- Clamps the front rubber blade of a floor squeegee evenly against its aluminium bar.
- Datum: centre of the arc of the bar's hollow front face, radius 800; heights from the floor.
- The face runs from 20 to 40 mm high. The blade on it is 3 mm thick, spans 49° of arc and hangs to the floor.
- The bar has M5 threads at height 30, at ±8° and ±23° from the middle.
- Drag on the blade's lower edge: about 10 N, spread along it.
- Cleaners handle this part bare-handed at every blade change, with wet hands.
- Detergent and dirty water all day.
- 200 a year, plus a few spares.

Bare wet hands and detergent settle the material and the edges: stainless 304, with the edges all round the strip rounded to 0.4 mm by a brushing wheel.

The band lies inside the blade, so its outer face has a radius of 800 − 3 = 797 mm. It spans the same 49°, about 680 mm, and so holds the blade to its ends. At 18 mm high it leaves 1 mm of the bar's face free above and below. Four 5.5 mm holes match the threads.

Thickness depends on the longest gap between screws, 222 mm. The blade levers about the bar's lower edge, so 10 N at the floor becomes 20 N on the band, or 0.03 N/mm. With 1.5 mm of steel it bows 0.03 × 222⁴ / (384 × 980,000) = 0.2 mm, which the squeezed rubber takes up.

A strip like this is laser cut flat and rolled to its radius, without a tool.

CAD program (CadQuery, mm):

```python
"""Front band."""

import cadquery as cq

M5_CLEAR = 5.5
BAR_FRONT_R = 800
BLADE_T = 3
BAND_H = 18
BAND_T = 1.5
CLAMP_Z = 30
EDGE_BREAK = 0.4
FRONT_ARC = 49
FRONT_SCREWS = (-23, -8, 8, 23)


def span(middle, width):
    return middle - width / 2, middle + width / 2


def curved_strip(radius, thickness, z0, z1, arc):
    """A strip bent about z, with its middle on +x."""
    return (
        cq.Workplane("XZ")
        .polyline([(radius, z0), (radius + thickness, z0), (radius + thickness, z1), (radius, z1)])
        .close()
        .revolve(arc, (0, 0, 0), (0, 1, 0))
        .rotate((0, 0, 0), (0, 0, 1), -arc / 2)
    )


def clamped_strip(screw_z, radius, thickness, z0, z1, arc, screws, edge_r):
    strip = curved_strip(radius, thickness, z0, z1, arc).edges().fillet(edge_r)
    screw_hole = (
        cq.Workplane("YZ", origin=(radius - 2, 0, screw_z))
        .circle(M5_CLEAR / 2)
        .extrude(thickness + 4)
    )
    for angle in screws:
        strip = strip.cut(screw_hole.rotate((0, 0, 0), (0, 0, 1), angle))
    return strip


FRONT_BAND = (BAR_FRONT_R - BLADE_T - BAND_T, BAND_T, *span(CLAMP_Z, BAND_H), FRONT_ARC, FRONT_SCREWS)

result = clamped_strip(CLAMP_Z, *FRONT_BAND, edge_r=EDGE_BREAK)
```
